This is one of two identical bodies of a string-trick yo-yo (40,000 a year), whose flared faces stand 4.5 mm apart; it stays within 62 mm diameter and 25 mm of the gap's mid-plane, the datum here, and survives 1 m drops. Its gap side takes a free-turning 12.7 mm bearing ring ending at 2.38 mm, a 19 x 14.5 x 1 mm pad and a 10 mm spacer flange from 2.88 to 4.98 mm, onto which an M4 hexagon (6.78 to 7 mm wide, ending below 10.88 mm) clamps it with up to 2,500 N. The outer cup holds a ring (45.58 mm land from 19.2 to 17.2 mm, then a 45.98 mm bead; lip resting at 17.4 mm, 37.6 mm hollow behind, back at 12.2 mm) and a removable cap (33.1 mm skirt standing at 8.5 mm, 33.6 mm barbs 1 mm higher).

Drops call for a tough plastic, and 40,000 identical pieces for a mould, so it is injection moulded in polycarbonate with a 2.5 mm wall behind the cone.

One socket takes bolt head or nut. It is 7.05 mm across flats, and six tapered ribs narrow it to 6.7 mm at the floor, so they grip even a 6.78 mm hexagon. The clamp passes through a 2.5 mm web. At 2,500 N, the smallest M4 bearing face, 5.9 mm across (12.8 mm² round the 4.3 mm hole), presses with 195 MPa, so the polycarbonate yields locally and takes a dent; this is the weakest spot.

Crush ribs at 9.93 mm centre the spacer. The 13.2 mm recess leaves 0.25 mm round the bearing, and the 1.1 mm groove sinks the pad by 0.1 mm.

Ring and cap snap into grooves 0.25 mm deep. These are turned after moulding, together with the shoulder and ledge, so the mould needs no undercut. Outside the ring the rim is up to 5 mm thick: useful weight, but a risk of sink.

The part in FreeCAD (millimetres):

```python
"""Half."""

from math import cos, radians, sin, sqrt, tan

import FreeCAD as App
import Part
from FreeCAD import Vector

DIAMETER, WIDTH = 56, 44
GAP = 4.5  # string gap
BEARING_D = 12.7
BEARING_W = 4.76
HEX_AF = 7
PAD_D, PAD_BORE, PAD_T = 19, 14.5, 1
STEP_H = 0.5
FLANGE_D = 10
FLANGE_T = 2.1
FACE_Z, FLAT_D = GAP / 2, 21  # flat round the pad
CREASE_Z, CREASE_R, BAND_ANGLE = 10.5, 2, 15
LIP_R, CREST_R = 2, 0.6
SEAT_D, RING_Z = 45.5, 19.2
WELL_D = 33.5
WALL, RIB, DRAFT = 2.5, 1.6, 1
BLEND_R, RIB_ROOT_R = 2, 0.6
SEAT_L, CAP_SEAT_D, LEDGE_Z = 3, 33.2, 8.5  # straight seats for cap and hexagon
FLOOR_Z, BOSS_D, BOSS_Z = 6, 13, 12  # hub
POCKET_D, SOCKET_AF, SOCKET_FLARE = FLANGE_D + 0.05, HEX_AF + 0.05, 3
GRIP_D, GRIP_W = FLANGE_D - 0.07, 0.6  # six crush ribs centre the spacer and let it be pulled out
GRIP_AF, GRIP_R, GRIP_TIP_R = 6.7, 0.5, 0.3  # six tapered ones grip any M4 hexagon, 6.78 to 7 across flats
RECESS_D, GROOVE_DEPTH, ROOT_R = BEARING_D + 0.5, PAD_T + 0.1, 0.25
RECESS_Z = BEARING_W / 2 + STEP_H
POCKET_Z = RECESS_Z + FLANGE_T
SOCKET_Z = POCKET_Z + WALL
WEB_HOLE, WEB_CHAMFER = 4.3, 0.3  # ISO 273 fine; head or nut clamps the hub's web flat on the spacer's flange
CAP_PLAY = 0.1
PAD_PLAY = 0.1
UNDERCUT, CREST_L, LEAD_ANGLE = 0.25, 0.4, 20
RING_H = 7
RING_LIP = 1.8
LAND_L = 2
BEAD_ANGLE = 30
CAP_WALL = 1.2
SKIRT_D = CAP_SEAT_D - CAP_PLAY
BARB_ANGLE = 45
CATCH_Z = 1.2

ORIGIN, AXIS = Vector(0, 0, 0), Vector(0, 0, 1)


def slope(angle):
    return tan(radians(angle))


def at(point):
    """A point of the section, given as radius and height."""
    return Vector(point[0], 0, point[1])


def rounded_path(points, radii):
    """Edges along the points, with a fillet at each corner that has a radius."""
    edges = []
    start = at(points[0])
    for before, point, after in zip(points, points[1:], points[2:]):
        corner, end = at(point), at(point)
        arc = None
        if point in radii:
            radius = radii[point]
            u = (at(before) - corner).normalize()
            v = (at(after) - corner).normalize()
            half_angle = u.getAngle(v) / 2
            setback = radius / tan(half_angle)
            middle = corner + (u + v).normalize() * (radius / sin(half_angle) - radius)
            arc = Part.Arc(corner + u * setback, middle, corner + v * setback)
            end = corner + u * setback
        edges.append(Part.LineSegment(start, end).toShape())
        start = end
        if arc:
            edges.append(arc.toShape())
            start = corner + v * setback
    edges.append(Part.LineSegment(start, at(points[-1])).toShape())
    return edges


def snap_groove(d, z, angle):
    """A groove in a bore: its holding flank, which starts at z, and its floor."""
    floor, top = d / 2 + UNDERCUT, z - UNDERCUT / slope(angle)
    return [(d / 2, z), (floor, top), (floor, top - CREST_L)]


def ring_groove():
    """The groove for the ring's bead, down to where it runs out."""
    points = snap_groove(SEAT_D, RING_Z - LAND_L, BEAD_ANGLE)
    return [*points, (SEAT_D / 2, points[-1][1] - UNDERCUT / slope(LEAD_ANGLE))]


def cap_groove():
    """The groove for the cap's barbs, down to the ledge."""
    return [*snap_groove(CAP_SEAT_D, LEDGE_Z + CATCH_Z, BARB_ANGLE), (CAP_SEAT_D / 2, LEDGE_Z)]


def hexagon(d, z):
    """A hexagonal wire, d over corners."""
    points = [Vector(d / 2 * cos(radians(a)), d / 2 * sin(radians(a)), z) for a in range(0, 360, 60)]
    return Part.makePolygon([*points, points[0]])


crest = (DIAMETER / 2 - LIP_R, WIDTH / 2)
band = (crest[0] + LIP_R * cos(radians(BAND_ANGLE)), crest[1] - LIP_R - LIP_R * sin(radians(BAND_ANGLE)))
lip_angle = radians((90 - BAND_ANGLE) / 2)
lip = (crest[0] + LIP_R * cos(lip_angle), crest[1] - LIP_R + LIP_R * sin(lip_angle))  # middle of the lip's arc
crease = (band[0] - (band[1] - CREASE_Z) * slope(BAND_ANGLE), CREASE_Z)
flat = (FLAT_D / 2, FACE_Z)
cone = (CREASE_Z - FACE_Z) / (crease[0] - flat[0])
inside_z = FACE_Z + WALL * (1 + cone**2) ** 0.5


def inside(r):
    """A point on the cup's side of the cone."""
    return r, inside_z + (r - flat[0]) * cone


shoulder_z = RING_Z - RING_LIP
taper = RING_H * slope(DRAFT)
pocket = [inside(SEAT_D / 2 - taper), inside(WELL_D / 2 + RIB + taper)]
ledge = (SKIRT_D / 2 - CAP_WALL, LEDGE_Z)
ledge_foot = inside(ledge[0] - RIB_ROOT_R)
floor = (flat[0] + (FLOOR_Z - inside_z) / cone, FLOOR_Z)
boss_foot = (BOSS_D / 2 + (BOSS_Z - FLOOR_Z) * slope(DRAFT), FLOOR_Z)

# Crest fillet, between the lip's arc and the slope down to the ring seat
lip_centre = Vector(crest[0], 0, crest[1] - LIP_R)
down = (at((SEAT_D / 2, RING_Z)) - at(crest)).normalize()
inward = Vector(-down.z, 0, down.x)
offset = (lip_centre - at(crest)).dot(inward) - CREST_R
crest_centre = lip_centre - inward * offset - down * sqrt((LIP_R - CREST_R) ** 2 - offset**2)
outward = (crest_centre - lip_centre).normalize()
crest_start = lip_centre + outward * LIP_R
crest_middle = crest_centre + (outward - inward).normalize() * CREST_R
crest_end = crest_centre - inward * CREST_R

outline = [
    (crest_end.x, crest_end.z),
    (SEAT_D / 2, RING_Z), *ring_groove(), *pocket,  # ring seat and pocket
    (WELL_D / 2 + RIB, shoulder_z), (WELL_D / 2, shoulder_z),  # shoulder under the ring
    (CAP_SEAT_D / 2, LEDGE_Z + SEAT_L), *cap_groove(), ledge, ledge_foot,  # cap seat
    floor, boss_foot, (BOSS_D / 2, BOSS_Z),  # hub
    (0, BOSS_Z), (0, FACE_Z), flat, crease, band,
]
radii = {
    crease: CREASE_R,
    **dict.fromkeys([flat, floor, boss_foot], BLEND_R),
    **dict.fromkeys([ledge_foot, *pocket], RIB_ROOT_R),
    **dict.fromkeys([*cap_groove()[1:], *ring_groove()[1:-1]], ROOT_R),
}
edges = rounded_path(outline, radii)
edges.append(Part.Arc(at(band), at(lip), crest_start).toShape())
edges.append(Part.Arc(crest_start, crest_middle, crest_end).toShape())
half = Part.Face(Part.Wire(edges)).revolve(ORIGIN, AXIS, 360)

# Pad groove
groove_base = Vector(0, 0, FACE_Z)
half = half.cut(
    Part.makeCylinder((PAD_D + PAD_PLAY) / 2, GROOVE_DEPTH, groove_base).cut(
        Part.makeCylinder((PAD_BORE - PAD_PLAY) / 2, GROOVE_DEPTH, groove_base)
    )
)

# Bearing recess and spacer pocket
for d, z in (RECESS_D, RECESS_Z), (POCKET_D, POCKET_Z):
    recess = Part.makeCylinder(d / 2, z)
    top_edges = [edge for edge in recess.Edges if edge.BoundBox.ZMin > z / 2]
    half = half.cut(recess.makeFillet(ROOT_R, top_edges))

# Socket for the M4 hexagon, with a flared entrance that lines it up
flare_h = BOSS_Z - SOCKET_Z - SEAT_L
socket_d = SOCKET_AF / cos(radians(30))  # over corners
flare_d = (SOCKET_AF + 2 * flare_h * slope(SOCKET_FLARE)) / cos(radians(30))
half = half.cut(Part.Face(hexagon(socket_d, SOCKET_Z)).extrude(Vector(0, 0, SEAT_L)))
half = half.cut(Part.makeLoft([hexagon(socket_d, SOCKET_Z + SEAT_L), hexagon(flare_d, BOSS_Z)], True))

# Crush ribs in pocket and socket
pocket_rib = Part.makeBox(
    GRIP_W, GRIP_W, FLANGE_T, Vector(POCKET_D / 2 - GRIP_W / 2, -GRIP_W / 2, RECESS_Z)
).cut(Part.makeCylinder(GRIP_D / 2, FLANGE_T, Vector(0, 0, RECESS_Z)))
socket_rib = Part.makeCone(GRIP_R, GRIP_TIP_R, SEAT_L, Vector(GRIP_AF / 2 + GRIP_R, 0, SOCKET_Z))
pocket_ribs = [pocket_rib.rotated(ORIGIN, AXIS, angle) for angle in range(0, 360, 60)]
socket_ribs = [socket_rib.rotated(ORIGIN, AXIS, angle) for angle in range(30, 390, 60)]
half = half.multiFuse(pocket_ribs + socket_ribs)

# Hole for the axle
half = half.cut(Part.makeCylinder(WEB_HOLE / 2, BOSS_Z))
half = half.cut(
    Part.makeCone(WEB_HOLE / 2 + WEB_CHAMFER, WEB_HOLE / 2, WEB_CHAMFER, Vector(0, 0, POCKET_Z))
)

result = half.removeSplitter()
Part.show(result)
```
